One design of gear segment must serve both the tilt and the roll joint of a robot wrist, four pieces a year, meshing with a greased, hardened worm of module 1, single start, right-handed, 12 mm pitch diameter, at 26 mm centres. It sits on an 8 mm shaft with a 3 mm cross pin, between bearing rings 4.7 mm either side of its middle plane and walls at 5.5 mm; from each wall two fixed 3 mm stop posts reach to 2.5 mm from that plane, 11.5 mm from the shaft's axis and 75° either side of the line to the worm. Counted from where the segment's middle faces the worm, tilt swings 60°, from −32° to 28°, and roll 120°, from −64° to 56°; both end on those posts, and the worst torque is 17 N m.

The centres fix a 40-tooth wheel, but 120° of swing needs only part of it, so I keep 15 teeth, or 135°. The tooth load is 17 / 0.020 = 850 N. One tooth alone is then about at the bronze's limit; normally two share it. Phosphor bronze runs well on hardened steel, and a tin coat helps it run in. The teeth are throated and milled on the reamed bore, so each flank bears on a line across the 8.6 mm face.

Between the 15 mm hub and the rim both faces are sunk to a 4 mm web. The fixed posts pass there with 0.5 mm to spare. Three press holes at 11.5 mm radius take stop pins: two set the tilt range, one the roll range.

Noses of 10 mm diameter meet the bearing rings. The cross pin's hole lies at 90° to the segment's middle, outside the toothed part, so a drift can reach the pin.

The model, in FreeCAD:

```python
"""Wrist sector."""

import math
import FreeCAD as App
import Part
from FreeCAD import Vector

Y = Vector(0, 1, 0)
Z = Vector(0, 0, 1)
SIDES = (-1, 1)
LEAD_IN = 0.3
DOWEL = 3
DOWEL_TIGHT = DOWEL - 0.02
MF128 = (8, 12, 3.5, 9.2, 13.6, 0.8)
AXLE = MF128[0]
AXLE_COLLAR = 10
MODULE, PRESSURE_ANGLE = 1, 20
WORM_D = 12
WORM_LEAD = math.pi * MODULE
HELIX = math.degrees(math.atan(MODULE / WORM_D))
THROAT_R, THROAT_DEPTH = 8, 0.4  # a little wider than the worm, so that the flanks bear across the face and not at its edges
WRIST_TEETH = 40
BACKLASH = {WRIST_TEETH: 0.1}  # more where the housing is sintered
SECTOR_TEETH = {WRIST_TEETH: 15}  # of the whole wheel's
WEB, RIM_DEPTH, SECTOR_FILLET = 4, 4, 2.5
PITCH_POSE = -3
PITCH_RANGE = (-35, 25)
ROLL_RANGE = (-65, 55)
CHEEK_INNER = 5.5
WRIST_FACE, WRIST_HUB, WRIST_PIN = 8.6, 15, 3
WRIST_NOSE = CHEEK_INNER - MF128[5]
ROLL_SECTOR_TURN = -360 / WRIST_TEETH  # at roll zero, the roll segment's middle stands one tooth off the line to the worm
STOP_R = 11.5
STOP_ANGLE = 75


def polar(r, angle, centre=(0, 0)):
    return centre[0] + r * math.cos(math.radians(angle)), centre[1] + r * math.sin(math.radians(angle))


def at_z(points, z):
    return [Vector(x, y, z) for x, y in points]


def bores(shape, points, along, d, depth, lead=0):
    """Round holes from the points, with a lead-in chamfer at the mouth."""
    for p in points:
        shape = shape.cut(Part.makeCylinder(d / 2, depth, p, along))
        if lead:
            shape = shape.cut(Part.makeCone(d / 2 + lead, d / 2 - lead, 2 * lead, p, along))
    return shape.removeSplitter()


def flank(teeth):
    """Root, middle and tip of an involute flank in the wheel's middle plane, beside a tooth space that lies on +x."""
    pitch_r = MODULE * teeth / 2
    base_r = pitch_r * math.cos(math.radians(PRESSURE_ANGLE))
    involute = lambda r: math.tan(math.acos(min(base_r / r, 1))) - math.acos(min(base_r / r, 1))
    half = lambda r: math.degrees((WORM_LEAD / 2 + BACKLASH[teeth]) / 2 / pitch_r - involute(pitch_r) + involute(r))
    return [Vector(*polar(r, half(r)), 0) for r in (pitch_r - 1.25 * MODULE, pitch_r, pitch_r + MODULE)]


def space_angles(teeth):
    return [360 / teeth * (k + 0.5) for k in range(teeth)]


def tooth_outline(teeth, z):
    """The teeth at z from the wheel's middle: each space stands further out along the throat's arc, and aside along the worm's helix."""
    shift = Vector(THROAT_R - math.sqrt(THROAT_R ** 2 - z ** 2), z * math.tan(math.radians(HELIX)), z)
    spaces = [[[App.Rotation(Z, angle).multVec(Vector(p.x, s * p.y, 0) + shift) for p in flank(teeth)] for s in SIDES] for angle in space_angles(teeth)]
    rim = []
    for (falling, rising), (following, _) in zip(spaces, spaces[1:] + spaces[:1]):
        rim += [
            Part.Arc(*falling[::-1]).toShape(),
            Part.LineSegment(falling[0], rising[0]).toShape(),
            Part.Arc(*rising).toShape(),
            Part.LineSegment(rising[-1], following[-1]).toShape(),
        ]
    return Part.Wire(rim)


def blank_radius(teeth):
    return MODULE * (teeth / 2 + 1) + THROAT_DEPTH


def cut_teeth(teeth, width):
    """A throated worm wheel, whose tips, flanks and roots wrap the worm; one tooth lies on +x."""
    wheel = Part.makeLoft([tooth_outline(teeth, k * width / 4) for k in range(-2, 3)], True, False, False, 8)
    blank = Part.makeCylinder(blank_radius(teeth), 2 * width, Vector(0, 0, -width))
    return wheel.common(blank).removeSplitter()


def sector_outline(teeth, hub, radius):
    half = 180 / teeth * SECTOR_TEETH[teeth]
    centre_r = hub / 2 + SECTOR_FILLET
    turn = math.degrees(math.asin(SECTOR_FILLET / centre_r))
    outer = polar(radius, half)
    on_side = polar(math.sqrt(centre_r ** 2 - SECTOR_FILLET ** 2), half)
    middle = polar(SECTOR_FILLET, half + 225 + turn / 2, polar(centre_r, half + turn))
    on_hub = polar(hub / 2, half + turn)
    a, b, c, d = at_z([outer, on_side, middle, on_hub], 0)
    a2, b2, c2, d2 = [Vector(p.x, -p.y, 0) for p in (a, b, c, d)]
    return Part.Face(Part.Wire([
        Part.Arc(a2, Vector(radius, 0, 0), a).toShape(),
        Part.LineSegment(a, b).toShape(),
        Part.Arc(b, c, d).toShape(),
        Part.Arc(d, Vector(-hub / 2, 0, 0), d2).toShape(),
        Part.Arc(d2, c2, b2).toShape(),
        Part.LineSegment(b2, a2).toShape(),
    ]))


def rim_inside(teeth):
    return MODULE * teeth / 2 - RIM_DEPTH


def web_pocket(teeth, hub, side, depth):
    """The recess between a sector's hub and rim."""
    floor = Vector(0, 0, side * WEB / 2)
    pocket = Part.makeCylinder(rim_inside(teeth), depth, floor, Z * side)
    return pocket.cut(Part.makeCylinder(hub / 2, depth, floor, Z * side))


def cut_sector(teeth, face, hub, bore, pin, nose):
    """A sector of a worm wheel: hub, thin web and toothed rim. The cross pin's hole passes behind the web, so that a drift reaches the pin."""
    outline = sector_outline(teeth, hub, MODULE * teeth).translated(Z * -face)
    sector = cut_teeth(teeth, face).common(outline.extrude(Z * (2 * face))).removeSplitter()
    for side in SIDES:
        sector = sector.cut(web_pocket(teeth, hub, side, face)).removeSplitter()
    sector = sector.fuse(Part.makeCylinder(AXLE_COLLAR / 2, 2 * nose, Vector(0, 0, -nose))).removeSplitter()
    for side in SIDES:
        sector = bores(sector, [Vector(0, 0, side * nose)], Z * -side, bore, face, LEAD_IN)
    return bores(sector, [Vector(0, -hub, 0)], Y, pin, 2 * hub)


STOP_FREE = STOP_ANGLE - 2 * math.degrees(math.asin(DOWEL / 2 / STOP_R))
STOP_PINS = {"pitch": [round(side * STOP_FREE - end + PITCH_POSE, 1) for side, end in zip(SIDES, PITCH_RANGE)], "roll": [sum(ROLL_RANGE) / 2 - ROLL_SECTOR_TURN]}
WRIST_SECTOR_HOLES = [polar(STOP_R, a) for angles in STOP_PINS.values() for a in angles]


def make_wrist_sector():
    sector = cut_sector(WRIST_TEETH, WRIST_FACE, WRIST_HUB, AXLE, WRIST_PIN, WRIST_NOSE)
    return bores(sector, at_z(WRIST_SECTOR_HOLES, WEB / 2), Z * -1, DOWEL_TIGHT, WEB)


result = make_wrist_sector()
Part.show(result)
```
